In a two-speed gearbox, this gear is the large wheel of the slow range. A pinion slides into mesh with it along its axis, always at rest. Lengths count from the shoulder that the wheel is pressed against.

1. The pinion has 19 teeth of module 3, 20 degrees, 25 mm wide. Its axis is 108 mm away, and the ratio is 53:19.
2. In mesh, the pinion's teeth lie 22 to 47 mm from the shoulder; it comes from the shoulder's side. Each gap of its leading end has a 90 degree vee, 5.2 mm deep.
3. The shaft's seat is 40.03 mm across and 51.5 mm long, with a 12 x 8 x 45 mm parallel key. A spacer ring follows 52 mm from the shoulder.
4. Torque is 148 N m rated and 222 N m at peak, both ways.
5. A spacer on the next shaft leaves a radius of 91 mm free.
6. It runs in an oil bath; 40 a year.

Teeth that are pushed together end-on must engage without grinding or luck. Each gap on the entry side therefore gets a 90 degree vee, which leaves the tooth ends as ridges. They wedge the pinion round into the next gap. Such edges need a hard skin, so the steel is 20MnCr5, case-hardened.

The wheel has 53 teeth, 25 mm wide. At peak the tooth force is 222 / 0.0795 = 2.8 kN, about 116 MPa at the root, over the 20 mm of width that the vees of both gears leave and with a form factor of 0.4.

The hub, 60 mm across and 52 mm long, fills the seat from shoulder to spacer and sets the teeth 22 mm out. The key has 33 mm of straight side and stands 3 mm into the hub: 75 MPa at rated torque. A 40 mm bore gives a 0.03 mm press fit, so reversals don't work the key loose.

It's turned, keywayed, hobbed and pointed, and after hardening the bore is ground.

The part in CadQuery (millimetres):

```python
"""Low wheel."""

from math import atan2, cos, degrees, radians, sin, sqrt
import cadquery as cq

SIDES = (-1, 1)
SLIP = 0.03  # off the tip diameter
MODULE, BACKLASH, TOOTH_CHAMFER, HUB_FILLET = 3, 0.12, 1.5, 2
ROOT_FLAT, ROOT_FILLET_H = 1.5, 1.2  # as the hob's rounded tip leaves a gap
POINTING_DEPTH, POINTING_END = 5.2, 1.5  # of the 90 degree vee in each gap of a change gear, and where it ends above the root
LOW_TEETH = (19, 53)
GEAR_FACE = 25
WHEEL_X = 48
LAY_SEAT_D = 40
LAY_SHOULDER = 26
LAY_HUB_D = 60
LAY_HUB_L = 52
KEY = {40: (12, 8, 5, 3.3, 0.5)}  # DIN 6885 by shaft: width, height, depth in shaft, in hub; then the cutter's corner radius


def polar(r, angle):
    return r * cos(radians(angle)), r * sin(radians(angle))


def gear_outline(teeth):
    """Involute spur teeth of 20 degrees, one of them on +X."""
    pitch_r = MODULE * teeth / 2
    base_r, root_r, tip_r = pitch_r * cos(radians(20)), pitch_r - 1.25 * MODULE, pitch_r + MODULE

    def unwound(r):
        roll = sqrt(max(r * r / base_r ** 2 - 1, 0))
        return degrees(roll - atan2(roll, 1))

    half = 90 / teeth - degrees(BACKLASH / 2 / pitch_r) + unwound(pitch_r)
    form_r, foot = max(base_r, root_r + ROOT_FILLET_H), 180 / teeth - degrees(ROOT_FLAT / 2 / pitch_r)
    flank = [(r, half - unwound(r)) for r in (form_r + (tip_r - form_r) * k / 6 for k in range(7))]
    edges = []
    for k in range(teeth):
        middle = k * 360 / teeth
        rising, falling = (cq.Edge.makeSpline([cq.Vector(*polar(r, middle + s * a)) for r, a in flank]) for s in SIDES)
        fillets = [
            cq.Edge.makeSpline(
                [side.startPoint(), cq.Vector(*polar(root_r, middle + s * foot))],
                tangents=[side.tangentAt(0) * -1, cq.Vector(*polar(1, middle + s * (foot + 90)))],
            )
            for s, side in zip(SIDES, (rising, falling))
        ]
        tip = cq.Edge.makeThreePointArc(rising.endPoint(), cq.Vector(*polar(tip_r, middle)), falling.endPoint())
        root = cq.Edge.makeThreePointArc(*[cq.Vector(*polar(root_r, middle + a)) for a in (foot, 180 / teeth, 360 / teeth - foot)])
        edges += [fillets[0], rising, tip, falling, fillets[1], root]
    return cq.Wire.assembleEdges(edges)


def tip_d(teeth):
    return MODULE * (teeth + 2)


def gear_rim(teeth, z, face):
    """From z on, with the tips chamfered."""
    blank = cq.Workplane("XY").circle((tip_d(teeth) - SLIP) / 2).extrude(face).edges("%CIRCLE").chamfer(TOOTH_CHAMFER)
    toothed = cq.Workplane("XY").newObject([gear_outline(teeth)]).toPending().extrude(face)
    return blank.intersect(toothed).translate((0, 0, z))


def pointing_r(teeth):
    """Where the vee of a pointed gear ends."""
    return MODULE * (teeth / 2 - 1.25) + POINTING_END


def point_teeth(wheel, teeth, z):
    """A vee along each gap of the end face at z leaves the teeth a ridge, so that they wedge each other into mesh."""
    half = [(0, -POINTING_DEPTH), (POINTING_DEPTH + 0.5, 0.5), (0, 0.5)]
    inner_end = cq.Workplane("YZ").polyline(half).close().revolve(180, (0, 0, 0), (0, 1, 0))
    vee = (
        cq.Workplane("YZ")
        .polyline([*half[:2], (-half[1][0], half[1][1])])
        .close()
        .extrude(3 * MODULE)
        .union(inner_end)
        .translate((pointing_r(teeth), 0, z))
        .solids()
    )
    vees = [vee.rotate((0, 0, 0), (0, 0, 1), (k + 0.5) * 360 / teeth).val() for k in range(teeth)]
    for apart in (vees[:-1:2], vees[1:-1:2], vees[-1:]):
        wheel = wheel.cut(cq.Compound.makeCompound(apart), clean=False)
    return wheel


teeth = LOW_TEETH[1]
rim_top = LAY_SHOULDER - WHEEL_X
rim_bottom = rim_top - GEAR_FACE

# The face that meets the shaft's shoulder lies at z = 0, the wheel under it
wheel = (
    cq.Workplane("XY", origin=(0, 0, -LAY_HUB_L))
    .circle(LAY_HUB_D / 2)
    .extrude(LAY_HUB_L)
    .edges("%CIRCLE")
    .chamfer(1)
    .union(gear_rim(teeth, rim_bottom, GEAR_FACE))
)
wheel = (
    wheel.edges("%CIRCLE")
    .filter(lambda e: abs(e.radius() - LAY_HUB_D / 2) < 0.01 and rim_bottom - 1 < e.Center().z < rim_top + 1)
    .fillet(HUB_FILLET)
)

bore = cq.Workplane("XY", origin=(0, 0, -LAY_HUB_L)).circle(LAY_SEAT_D / 2).extrude(LAY_HUB_L)
wheel = wheel.cut(bore).faces("<Z or >Z").edges(cq.selectors.RadiusNthSelector(0)).chamfer(1)

# The keyway is rounded in a hub that is hardened
width, _, _, depth, r = KEY[LAY_SEAT_D]
keyway = (
    cq.Workplane("XY", origin=(0, 0, -LAY_HUB_L))
    .box(LAY_SEAT_D / 2 + depth, width, LAY_HUB_L, centered=(False, True, False))
    .edges("|Z and >X")
    .fillet(r)
)
wheel = wheel.cut(keyway)

result = point_teeth(wheel, teeth, rim_top)
```
